In a micro servo's gear train, this gear turns loose on the position sensor's 1.4 mm steel shaft, which itself moves with the output. Heights are from the gear's underside, which rests on a fixed 2.4 mm bush.

- Input, 4.43:1: nylon pinion, 7 teeth, module 0.3, shift 0.52, tip 2.93 mm, up to 1.15 mm high
- Output, 3.57:1: glass-filled nylon wheel, 25 teeth, module 0.35, shift -0.4, tip 9.26 mm, from 1.15 to 3.0 mm high
- Both lie on one axis, 5.7 mm away
- Room: 9.8 mm across; another gear's hub overhead at 3.15 mm
- At stall 18 mN m, with tooth forces of 4.2 N in and 14.4 N out; up to 1,210 rpm
- Greased
- Quantity: 500,000 a year

Both neighbours are nylon, so acetal is the natural partner in grease. It also has the strength: at stall the wheel's root sees about 43 MPa and the pinion's about 36, against 65 for acetal. PA6, at about 45, would have almost no margin.

The ratios set 31 teeth at module 0.3 and 7 teeth at module 0.35, moulded in one shot. The wheel's tip is 9.56 mm, inside the 9.8 mm room. Its 0.95 mm face ends 0.2 mm below the wheel that passes above.

The tight spot is the pinion on its thick shaft. With a 1.45 mm bore, a profile shift of 0.68 leaves 0.27 mm of wall under the tooth gaps. Unshifted teeth would have a lower root and thin that wall further.

The gear is 3.05 mm high, which leaves 0.1 mm of float under the hub above. Three gates sit in wells under the wheel, outside the bush on which it turns.

CAD program (build123d, mm):

```python
"""Second gear."""

from functools import cache
from math import acos, cos, pi, radians, sin, tan
from build123d import *

RUN = 0.05
END_PLAY = 0.15
FLOAT = 0.1
BORE_CHAMFER = 0.1
WHEEL_2 = (0.3, 31, -0.55, 9.56, 8.74)
PINION_2 = (0.35, 7, 0.68, 3.48, 2.3)
PRESSURE_ANGLE, BACKLASH = 20, 0.02  # the play of the bores adds 0.04 to the backlash
FACE_1 = 0.7
FACE_2 = 0.95
FACE_3 = 1.85
WHEEL_GAP = 0.2
GEAR_1_Z = END_PLAY
GEAR_2_Z = GEAR_1_Z + FACE_1 + WHEEL_GAP
GEAR_3_Z = GEAR_2_Z + FACE_2 + WHEEL_GAP
OUTPUT_Z = GEAR_3_Z + FACE_3 + END_PLAY
GATES, GATE_R, WELL_D, WELL_H = 3, 2.1, 1.2, 0.25  # the gates' stubs stay in wells under each wheel
POT_SHAFT_D = 1.4
UP = (Align.CENTER, Align.CENTER, Align.MIN)


def level(z):
    return Plane.XY.offset(z)


def polar(r, angle):
    return r * cos(angle), r * sin(angle)


def tooth_outline(gear, z=0):
    """Involute teeth, radial below the base circle, with one tangent arc for each root; the first tooth points along +x."""
    module, teeth, shift, tip_d, foot_d = gear
    alpha, pitch_r, tip_r, foot_r = radians(PRESSURE_ANGLE), module * teeth / 2, tip_d / 2, foot_d / 2
    base_r = pitch_r * cos(alpha)
    thick = module * (pi / 2 + 2 * shift * tan(alpha)) - BACKLASH / 2
    radii = [foot_r + (tip_r - foot_r) * (k / 6) ** 1.5 for k in range(7)]
    rolls = [acos(min(base_r / r, 1)) for r in radii]
    flank = [(r, thick / (2 * pitch_r) + tan(alpha) - alpha - tan(a) + a) for r, a in zip(radii, rolls)]
    step, foot, tip = 2 * pi / teeth, flank[0][1], flank[-1][1]
    gap = step / 2 - foot
    root_r = foot_r * (cos(gap) - sin(gap) * tan((pi / 2 - gap - rolls[0]) / 2))
    with BuildSketch(level(z)) as outline:
        with BuildLine():
            for at in (k * step for k in range(teeth)):
                Spline([polar(r, at - half) for r, half in flank])
                Line(polar(tip_r, at - tip), polar(tip_r, at + tip))
                Spline([polar(r, at + half) for r, half in flank[::-1]])
                ThreePointArc(polar(foot_r, at + foot), polar(root_r, at + step / 2), polar(foot_r, at + step - foot))
        make_face()
    return outline.sketch


def lead_in(d, size=BORE_CHAMFER):
    """The chamfer at the mouth of a bore that rises from z = 0."""
    with BuildPart() as cone:
        Cone(d / 2 + size, d / 2 - size, 2 * size, align=UP)
    return cone.part


def gate_wells():
    with BuildSketch() as wells:
        with PolarLocations(GATE_R, GATES):
            Circle(WELL_D / 2)
    return wells.sketch


def compound_gear(wheel, face, pinion, height, shaft_d):
    """A wheel with a pinion standing on it, loose on its shaft."""
    with BuildPart() as gear:
        extrude(tooth_outline(wheel), face)
        extrude(tooth_outline(pinion, face), height - face)
        Cylinder((shaft_d + RUN) / 2, height, align=UP, mode=Mode.SUBTRACT)
        add(lead_in(shaft_d + RUN), mode=Mode.SUBTRACT)
        extrude(gate_wells(), WELL_H, mode=Mode.SUBTRACT)
    return gear.part


@cache
def make_gear_2():
    """It stands on the potentiometer's bush, under the output gear's hub."""
    return compound_gear(WHEEL_2, FACE_2, PINION_2, OUTPUT_Z - FLOAT - GEAR_2_Z, POT_SHAFT_D)


result = make_gear_2()
```
